Please draw the pinion for the motor of a small wheel drive. The motor runs at 5,600 rpm and gives 75 mN m at the peak, in both directions.

Everything is measured from the motor's mounting face. The plain round spindle is 3.175 mm across and ends at 12 mm. The motor's collar ends at 3.5 mm. The mating acetal wheel lies from 4.5 to 11.5 mm and has 76 teeth, module 0.6, 20°, profile shift -0.35. The centres are 26.45 mm apart, which includes 0.05 mm of extra room.

The pinion is put on before the motor is mounted, and must then pass through a 13.15 mm hole. At final assembly it slides endways into the wheel. It is greased and enclosed. Quantity: 50,000 a year.

At 26.4 mm nominal and module 0.6, the mate's 76 teeth leave 12 for the pinion. Twelve teeth at 20° would be undercut without a shift of at least (17 - 12) / 17 = 0.29. I use +0.35, which also matches the wheel's -0.35.

The tips are 8.8 mm across and clear the 13.15 mm hole. The roots are 6.1 mm across, so 1.5 mm of steel remains round the bore. That is enough for a press fit, and no key or flat is needed: the bore is 3.157 mm, 0.018 tight on the spindle.

The part is 8 mm long. Flush with the spindle's end, it covers the wheel's whole face and stays 0.5 mm off the collar.

It makes the most turns of any gear here, so I turn and hob it from 16MnCr5 and case-harden it, then grind the bore. A 0.6 mm chamfer on the outer end helps the teeth find the wheel.

The model, in CadQuery:

```python
"""Motor pinion; z runs outward from its inner end, which sits 4 mm from the motor's mounting face."""

import math
import cadquery as cq

SMALL_LEAD_IN, SLACK = 0.3, 0.1
PRESSURE_ANGLE = 20
MOTOR_PINION = dict(module=0.6, teeth=12, shift=0.35, backlash=0.04)


def slope(degrees):
    return math.tan(math.radians(degrees))


def polar(radius, degrees):
    return radius * math.cos(math.radians(degrees)), radius * math.sin(math.radians(degrees))


def tip_radius(gear):
    return gear["module"] * (gear["teeth"] / 2 + 1 + gear["shift"])


def root_radius(gear):
    return tip_radius(gear) - 2.25 * gear["module"]


SPINDLE_D = 3.175
PINION_LONG = 8
PINION_PRESS = 0.018
TOOTH_LEAD = 0.6  # chamfer on the ends of teeth that slide into mesh


def turned(points):
    """A round piece: half its section (r, z), revolved about z."""
    return cq.Workplane("XZ").polyline(points).close().revolve(360, (0, 0, 0), (0, 1, 0))


def toothed(gear):
    """The outline of an involute spur gear, with a tooth on +x."""
    module, teeth = gear["module"], gear["teeth"]
    pitch, tip, root = module * teeth / 2, tip_radius(gear), root_radius(gear)
    base = pitch * math.cos(math.radians(PRESSURE_ANGLE))
    thick = module * (math.pi / 2 + 2 * gear["shift"] * slope(PRESSURE_ANGLE)) - gear["backlash"]

    def involute(r):
        angle = math.acos(min(base / r, 1))
        return math.tan(angle) - angle

    radii = [base, (base + tip) / 2, tip]
    flank = [(r, math.degrees(thick / (2 * pitch) + involute(pitch) - involute(r))) for r in radii]
    step, foot = 360 / teeth, flank[0][1]
    outline = cq.Workplane("XY").moveTo(*polar(root, -foot))
    for middle in (k * step for k in range(teeth)):
        rise = [polar(r, middle - half) for r, half in flank]
        fall = [polar(r, middle + half) for r, half in reversed(flank)]
        outline = (
            outline.lineTo(*rise[0])
            .threePointArc(rise[1], rise[2])
            .threePointArc(polar(tip, middle), fall[0])
            .threePointArc(fall[1], fall[2])
            .lineTo(*polar(root, middle + foot))
            .threePointArc(polar(root, middle + step / 2), polar(root, middle + step - foot))
        )
    return outline.close()


def bore(d, long, lead_in):
    """A through bore with a lead-in at each end."""
    r = d / 2
    return turned([(0, 0), (r + lead_in, 0), (r, lead_in), (r, long - lead_in), (r + lead_in, long), (0, long)])


def tooth_lead(gear, z):
    """The chamfer on the upper ends of a gear's teeth, at z."""
    tip = tip_radius(gear)
    return turned([(tip - TOOTH_LEAD, z), (tip + SLACK, z), (tip + SLACK, z - (TOOTH_LEAD + SLACK))])


PINION_BORE = SPINDLE_D - PINION_PRESS

result = (
    toothed(MOTOR_PINION)
    .extrude(PINION_LONG)
    .cut(tooth_lead(MOTOR_PINION, PINION_LONG))
    .cut(bore(PINION_BORE, PINION_LONG, SMALL_LEAD_IN))
)
```
